- Covers the shoulder drive of a humanoid robot where it comes out of the chest.
- Datum: middle of the drive's output face, z along its axis into the body.
- The axis rises 20° outward. The chest's side is a vertical face, 22 mm inward of the datum measured level, with a round opening of 104 mm, its middle 9 mm below the datum.
- Drive: the housing's front stands at z 1 and is 81 mm across; a flange of 82 follows further in. Two M3 threads in its front, opposite each other on a 75 circle: one toward the robot's front, one toward its back.
- The arm's stem, 54 mm across, leaves through the middle and turns ±170°.
- No load but knocks and hands.
- It is in plain view. Once the arm is off, it must come away without taking the drive out of the chest.
- Two per robot: 100 a year.

The cover has to grow from a 54 mm stem to a 104 mm opening, so it is a turned shape in steps of cone. It measures 60 mm across at the lip and would reach 110 further in. The chest's side cuts it off along a slanted plane, just clear of the skin. The cone widens early to cover the opening: outside it is 100 across at z 5 and 107 at z 22, inside 96 at z 6 and 103 at z 23. Its edge reaches 2.5 mm past the opening's at the top, and more than 1 mm all round. A slimmer cone, 96 across at z 14 and 107 at z 30, would end 2.7 mm short at the top, and one would look into the chest there.

That slanted cut and the small number speak for sintered PA12, painted. The wall is about 2 mm.

The hole in front is 56 mm, which leaves 1 mm all round the turning stem. The lip reaches out to z −6, so one looks onto a collar and not onto the drive's face. Inside, the cover starts at 82 mm and clears the housing by 0.5 mm a side.

It bears on the housing's front with a floor that is 2 mm thick under the screws' heads and 7 mm at the lip, held by two M3 screws from outside. Once the arm is off, they are free to reach, and the drive stays where it is when the cover comes away.

The part in CadQuery (millimetres):

```python
"""Shoulder cone."""

import math
import cadquery as cq

SHOULDER_X, SHOULDER_TILT = 195, 20
SHOULDER_REACH = 52
SHOULDER_PCD = 75
SCREW_CLEARANCE, SCREW_COUNTERBORE = 3.4, 6.5  # M3
SCREW_GRIP, SCREW_SINK = 2, 12
HUB_PROUD = 1
FAR = 400  # past any piece

CONE_SECTION = [(0, -6), (60, -6), (84, -1), (100, 5), (107, 22), (110, 60), (0, 60)]  # along the shoulder pitch drive; widens early, to cover the top of the chest's opening
CONE_HOLLOW = [(0, -7), (56, -7), (56, HUB_PROUD), (82, HUB_PROUD), (96, 6), (103, 23), (106, 61), (0, 61)]
CONE_ROOT_X = 121


def turned(corners):
    """Revolves a section of corners (diameter, z) about z."""
    return cq.Workplane("XZ").polyline([(d / 2, z) for d, z in corners]).close().revolve(360, (0, 0), (0, 1))


# from the drive's output face to the cone's root, square to the root
root = SHOULDER_X - SHOULDER_REACH * math.cos(math.radians(SHOULDER_TILT)) - (CONE_ROOT_X + 3.3)
chest = (
    cq.Workplane("XY", origin=(0, 0, root))
    .rect(2 * FAR, 2 * FAR)
    .extrude(FAR)
    .rotate((0, 0, 0), (0, 1, 0), SHOULDER_TILT)
)

# clearance holes and counterbores
seats = cq.Workplane("XY", origin=(0, 0, HUB_PROUD - SCREW_GRIP)).pushPoints(
    [(0, SHOULDER_PCD / 2), (0, -SHOULDER_PCD / 2)]
)
clearance = seats.circle(SCREW_CLEARANCE / 2).extrude(SCREW_GRIP, combine=False)
counterbores = seats.circle(SCREW_COUNTERBORE / 2).extrude(-SCREW_SINK, combine=False)

cone = (
    turned(CONE_SECTION)
    .cut(turned(CONE_HOLLOW))
    .cut(chest)
    .cut(clearance)
    .cut(counterbores)
)

result = cone
```
